This part is the shin half of a locking prosthetic knee, 1,200 a year: it holds a 30 mm shin tube from below and carries the thigh half on an axle of 8.02 mm, 7.95 at its far end, 54.5 mm above the lower rim of the tube's socket and 12 mm behind the tube's centreline. The thigh half is 25.5 mm wide over its washers, has its underside 45.5 mm above the rim and bends back 140° onto this part with 23 kN, 16 mm from the axle; when straight, it rests on two M6 screws 10 mm ahead of the centreline and 12 mm apart, up to 7.4 kN on one. A hardened ring with a funnel mouth, the catch, 15.025 mm across and 9 mm long, its top 42.5 mm up and its centre 0.38 mm behind the centreline, takes 4.9 kN from the lock's tapered nose, and a 6 mm cross pin, 38 mm long and 61 mm up when locked, must ride on this part beyond 14° of bend; sweat reaches everything. A 4 mm rubber bumper, 8.3 mm long, is glued in 12.5 mm ahead of the centreline and stands 3.3 mm proud, and an M4 screw with an 8.5 mm head holds the axle's far end from outside the cheek. The thigh half's dome has a rim 38 mm across, 74.5 to 79 mm up when straight, which must clear this part at full bend.

The part has to be a clamp, a fork and a cam at once, in small numbers, so it is turned from 70 mm bar in 7075-T6, milled and anodised.

The socket is 30.05 mm wide and 30 deep. A 2 mm slit, ending in a 4 mm relief hole, lets one M5 bolt close it; the notch for the bolt's head leaves 2.8 mm of wall.

Above the socket, a 12.5 mm floor holds the ring and gives the stop screws their thread. Two cheeks, each 10.65 mm thick, stand 25.7 mm apart, which leaves the washers 0.1 mm a side. The axle's bore is 8 mm in one cheek and 7.93 in the other, so that the end which slides through the bushes still gets a grip.

The cheeks' tops are arcs of 13.5 mm radius, centred 0.8 mm ahead of the axle, so the cross pin sinks steadily as the knee bends. A sloping sill between the cheeks stops the bend on about 100 mm².

The part in CadQuery (millimetres):

```python
"""Lower body."""

from math import cos, radians, sin, sqrt, tan
import cadquery as cq

PIVOT_Y, PIVOT_Z = 12, 54.5
FLEXION = 140
RUNNING = 0.05  # off the axle; pressing the bushes in takes up a third of it
AXLE_PRESS = 0.02
LEAD_IN = 0.3
END_CHAMFER = 0.6
TUBE_D = 30
SOCKET_D = TUBE_D + 0.05  # the tube is a bought size, so here the clearance is in the hole
SOCKET_DEPTH = 30
FOOT_R, FOOT_COVE = 17.25, 6
BAND_R = 18.2
LUG_R = 25.6
LUG_COVE, LUG_TAPER = 10, 10
WAIST_R, WAIST_FROM, WAIST_TO = 17.8, 24, 26.5
BOLT_D = 5
BOLT_HOLE = 5.3
BOLT_HEAD_D = 8.5
BOLT_Y, BOLT_Z, BOLT_SEAT_X = 19, 11, 10.75
NOTCH_ROOT_R = 1  # at the lug's root, beside the bolt's head
NOTCH_Y = BOLT_Y - BOLT_HEAD_D / 2 - NOTCH_ROOT_R
SLIT_W, SLIT_RELIEF_D = 2, 4
SLIT_END_Z = 25
FORK_OUT, FORK_IN = 47, 25.7
FLARE_R = 14.5
NOSE_R, WEDGE, FLANK_R = 18, 50, 15
LEDGE_Z, LEDGE_CORNER = 42.5, 3
BROW_Z, BROW_R, RAMP = 34, 22, 28
BROW_Y = -NOSE_R - 0.05
CAM_FRONT_Y, CAM_REAR_Y = 3.5, 23.9
CAM_CENTRE, CAM_R = (11.2, 54), 13.5  # ahead of the axle, so the cam falls from its nose to its heel
THROAT_R, CAM_NOSE_R, CAM_HEEL_R = 3.25, 2, 9
UNDERCUT_Z, UNDERCUT, UNDERCUT_R = 49.5, 32, 5
SCOOP_R, SCOOP_BEHIND = 6.5, 8  # room for the rim at full flexion
SILL_W, SILL_END = 23, 18.8  # the flexion stop between the cheeks: 100 mm2, 16 mm from the axle
BLEND_R = 1.5
LOWER_TOP = CAM_CENTRE[1] + CAM_R
LOWER_BAR_D = 70
EDGE = 0.4
LEAD_IN_FROM = LEDGE_Z + LEDGE_CORNER + 1
RIM_R = 19
BACK_BEHIND = 3
ROOT_R = 0.5
AXLE_D = 8  # bushes, and the cheek at -x, where the axle goes in
NEAR_BORE = AXLE_D - RUNNING - AXLE_PRESS  # grips the end that has slid through the bushes
AXLE_WALL = 2.5
CAP_HOLE = 4.5
FUNNEL_DEPTH = 2.5
ENGAGEMENT = 6.5  # below the funnel; the nose swings up and out, so it is free after 5.5 of lift
LOCK_PLAY = 0.02  # set by the stop screws: the pin bottoms in its slot just before the taper would wedge
CATCH_D, CATCH_L, DRAIN_D = 15, FUNNEL_DEPTH + ENGAGEMENT, 13
CATCH_ROOM = 0.4  # on the radius, for the thigh's side play
CATCH_Y = CATCH_ROOM - LOCK_PLAY  # set back, so that the nose lies at its front wall
STOP_D, STOP_X, STOP_Y = 6, 6, -10
STOPS = [(STOP_X, STOP_Y), (-STOP_X, STOP_Y)]
BUMPER_Y = -12.5
BUMPER_HOLE = 4.1
BUMPER_DEPTH = 5


def polar(radius, angle, centre=(0, 0)):
    return centre[0] + radius * cos(radians(angle)), centre[1] + radius * sin(radians(angle))


def lower_section():
    """Half section of the turned lower body: foot, lug ring, waist and flare."""
    lug_top = WAIST_FROM - sqrt(LUG_COVE**2 - (WAIST_R + LUG_COVE - LUG_R) ** 2)
    flare_end = (WAIST_R + FLARE_R, WAIST_TO + FLARE_R)
    foot_end = (FOOT_R + FOOT_COVE, LEAD_IN + FOOT_COVE)
    return (
        cq.Workplane("XZ")
        .moveTo(0, SOCKET_DEPTH)
        .lineTo(SOCKET_D / 2, SOCKET_DEPTH)
        .lineTo(SOCKET_D / 2, END_CHAMFER)
        .lineTo(SOCKET_D / 2 + END_CHAMFER, 0)
        .lineTo(FOOT_R - LEAD_IN, 0)
        .lineTo(FOOT_R, LEAD_IN)
        .radiusArc(foot_end, FOOT_COVE)
        .lineTo(LUG_R, foot_end[1])
        .lineTo(LUG_R, lug_top)
        .radiusArc((WAIST_R, WAIST_FROM), LUG_COVE)
        .lineTo(WAIST_R, WAIST_TO)
        .radiusArc(flare_end, FLARE_R)
        .lineTo(LOWER_BAR_D / 2, flare_end[1])
        .lineTo(LOWER_BAR_D / 2, LOWER_TOP + 1)
        .lineTo(0, LOWER_TOP + 1)
        .close()
    )


def band_plan():
    """The clamp band seen from above: round in front, two flats that close in on the lugs behind."""
    x, y = polar(BAND_R, LUG_TAPER)
    rear = (x - (LUG_R + 1 - y) * tan(radians(LUG_TAPER)), LUG_R + 1)
    return (
        cq.Workplane("XY")
        .moveTo(-x, y)
        .threePointArc((0, -BAND_R), (x, y))
        .lineTo(*rear)
        .lineTo(-rear[0], rear[1])
        .close()
    )


def fork_plan():
    """The fork seen from above: a round nose, a wedge, and round flanks that run into the cheeks."""
    flank_x = FORK_OUT / 2 - FLANK_R
    flank_y = (flank_x * sin(radians(WEDGE)) + FLANK_R - NOSE_R) / cos(radians(WEDGE))
    nose_end, flank_start = polar(NOSE_R, WEDGE - 90), polar(FLANK_R, WEDGE - 90, (flank_x, flank_y))
    return (
        cq.Workplane("XY")
        .moveTo(-nose_end[0], nose_end[1])
        .threePointArc((0, -NOSE_R), nose_end)
        .lineTo(*flank_start)
        .radiusArc((FORK_OUT / 2, flank_y), -FLANK_R)
        .lineTo(FORK_OUT / 2, CAM_REAR_Y + 1)
        .lineTo(-FORK_OUT / 2, CAM_REAR_Y + 1)
        .lineTo(-FORK_OUT / 2, flank_y)
        .radiusArc((-flank_start[0], flank_start[1]), -FLANK_R)
        .close()
    )


def flexed(behind):
    """Where an upright plane so far behind the axle lies at full flexion; its z points out of the lower body."""
    y, z = polar(behind, -FLEXION, (PIVOT_Y, PIVOT_Z))
    return cq.Plane((0, y, z), (1, 0, 0), (0, -cos(radians(FLEXION)), sin(radians(FLEXION))))


def cheek_block(round_nose=True):
    """The lower body's side outline, as wide as the fork: brow, ramp, the lock pin's throat, cam and rear scoop."""
    brow_end = polar(BROW_R, 90 + RAMP, (BROW_Y + BROW_R, BROW_Z))
    throat_corner = (CAM_FRONT_Y, brow_end[1] + (CAM_FRONT_Y - brow_end[0]) * tan(radians(RAMP)))
    nose, heel = ((y, CAM_CENTRE[1] + sqrt(CAM_R**2 - (y - CAM_CENTRE[0]) ** 2)) for y in (CAM_FRONT_Y, CAM_REAR_Y))
    floor = flexed(SCOOP_BEHIND)
    undercut_start = cq.Vector(0, CAM_REAR_Y, UNDERCUT_Z)
    undercut = cq.Vector(0, *polar(1, 90 - UNDERCUT))
    reach = (floor.origin - undercut_start).dot(floor.zDir) / undercut.dot(floor.zDir)
    scoop = (undercut_start.y + reach * undercut.y, undercut_start.z + reach * undercut.z)
    scoop_end = polar(10, 90 - FLEXION, scoop)
    block = (
        cq.Workplane("YZ", origin=(-FORK_OUT / 2, 0, 0))
        .moveTo(BROW_Y, BROW_Z)
        .radiusArc(brow_end, BROW_R)
        .lineTo(*throat_corner)
        .lineTo(*nose)
        .radiusArc(heel, CAM_R)
        .lineTo(CAM_REAR_Y, UNDERCUT_Z)
        .lineTo(*scoop)
        .lineTo(*scoop_end)
        .lineTo(LUG_R + 2, scoop_end[1])
        .lineTo(LUG_R + 2, -1)
        .lineTo(-LUG_R, -1)
        .lineTo(-LUG_R, BROW_Z - 6)
        .lineTo(BROW_Y, BROW_Z - 6)
        .close()
        .extrude(FORK_OUT)
    )
    corners = [(throat_corner, THROAT_R), (heel, CAM_HEEL_R), ((CAM_REAR_Y, UNDERCUT_Z), UNDERCUT_R), (scoop, SCOOP_R)]
    if round_nose:
        corners.append((nose, CAM_NOSE_R))
    for point, radius in corners:
        block = block.edges(cq.selectors.NearestToPointSelector((0, *point))).fillet(radius)
    return block


body = lower_section().revolve(360, (0, 0), (0, 1))

# Outlines of band and fork, which meet at the waist
waist = (WAIST_FROM + WAIST_TO) / 2
band = band_plan().extrude(waist)
fork = fork_plan().extrude(LOWER_TOP).translate((0, 0, waist))
body = body.intersect(band.union(fork))

# Side outline, its edges broken on the cheeks' outer faces
side = cheek_block().faces("<X or >X").edges().chamfer(EDGE)

# A blend runs from the cam's nose over its top and down the back; between the cheeks the sill is spared
sill = cq.Workplane("XY", origin=(0, PIVOT_Y, SLIT_END_Z)).box(
    SILL_W, LUG_R, PIVOT_Z - SLIT_END_Z, centered=(True, False, False)
)
blended = (
    cheek_block(round_nose=False)
    .faces("<X or >X")
    .edges(">Z")
    .fillet(BLEND_R)
    .intersect(side)
    .union(sill)
)
body = body.intersect(blended)

# Gap between the cheeks
gap = (
    cq.Workplane("XY", origin=(0, 0, LEDGE_Z))
    .box(FORK_IN, 2 * FORK_OUT, FORK_OUT, centered=(True, True, False))
    .edges("|Y")
    .fillet(LEDGE_CORNER)
)
body = body.cut(gap)

# The sill's slope, which ends flexion, and the step below it for the dome's rim
stop, floor = flexed(BACK_BEHIND), flexed(SCOOP_BEHIND)
slope = (
    cq.Workplane(stop)
    .box(FORK_IN, FORK_OUT, FORK_OUT, centered=(True, True, False))
    .edges(cq.selectors.ParallelDirSelector(stop.yDir))
    .fillet(ROOT_R)
)
step = (
    cq.Workplane(floor)
    .center(0, SILL_END)
    .box(FORK_OUT, RIM_R, RIM_R, centered=(True, False, False))
    .edges("|X")
    .fillet(ROOT_R)
)
body = body.cut(slope).cut(step)

# Lead-in on the cheeks' inner edges, for the thrust washers
lead_in = cq.Workplane("XY", origin=(0, 0, LEAD_IN_FROM)).box(
    FORK_IN + 2 * EDGE, LOWER_BAR_D, LOWER_TOP, centered=(True, True, False)
)
for way in (1, -1):
    lead_in = lead_in.cut(side.translate((way * (FORK_IN + FORK_OUT) / 2, 0, 0)))
body = body.cut(lead_in)

# Axle bore: through the cheek at -x, and a little tighter into the one at +x, which takes the axle's far end
axle_start = (-FORK_OUT / 2, PIVOT_Y, PIVOT_Z)
for diameter, depth in ((AXLE_D, FORK_OUT / 2), (NEAR_BORE, FORK_OUT - AXLE_WALL), (CAP_HOLE, FORK_OUT)):
    body = body.cut(cq.Workplane("YZ", origin=axle_start).circle(diameter / 2).extrude(depth))
body = body.cut(
    cq.Workplane(
        obj=cq.Solid.makeCone(AXLE_D / 2 + LEAD_IN, AXLE_D / 2, LEAD_IN, cq.Vector(*axle_start), cq.Vector(1, 0, 0))
    )
)

# Ledge: catch seat with its drain, stop screws, bumper
body = (
    body.copyWorkplane(cq.Workplane("XY", origin=(0, 0, LEDGE_Z)))
    .pushPoints([(0, CATCH_Y)])
    .cskHole(CATCH_D, CATCH_D + 2 * LEAD_IN, 90, CATCH_L)
    .pushPoints([(0, CATCH_Y)])
    .hole(DRAIN_D, LEDGE_Z - SOCKET_DEPTH)
    .pushPoints(STOPS)
    .cskHole(STOP_D, STOP_D + 2 * LEAD_IN, 90, LEDGE_Z - SOCKET_DEPTH)
    .pushPoints([(0, BUMPER_Y)])
    .cskHole(BUMPER_HOLE, BUMPER_HOLE + 2 * LEAD_IN, 90, BUMPER_DEPTH)
)

# Pinch bolt: a notch for the head, a clear hole in the near lug, M5 in the far one
notch = (
    cq.Workplane("XY", origin=(BOLT_SEAT_X, NOTCH_Y, 0))
    .box(LUG_R, LUG_R, WAIST_FROM, centered=False)
    .edges("|Z")
    .fillet(NOTCH_ROOT_R)
)
clear_hole = cq.Workplane("YZ", origin=(0, BOLT_Y, BOLT_Z)).circle(BOLT_HOLE / 2).extrude(LUG_R)
thread_hole = cq.Workplane("YZ", origin=(0, BOLT_Y, BOLT_Z)).circle(BOLT_D / 2).extrude(-LUG_R)
body = body.cut(notch).cut(clear_hole).cut(thread_hole)

# Slit, ending in a relief hole
slit = cq.Workplane("XY").box(SLIT_W, LUG_R + 1, SLIT_END_Z, centered=(True, False, False))
relief = cq.Workplane("XZ", origin=(0, 0, SLIT_END_Z)).circle(SLIT_RELIEF_D / 2).extrude(-LUG_R)
body = body.cut(slit).cut(relief)

result = body
```
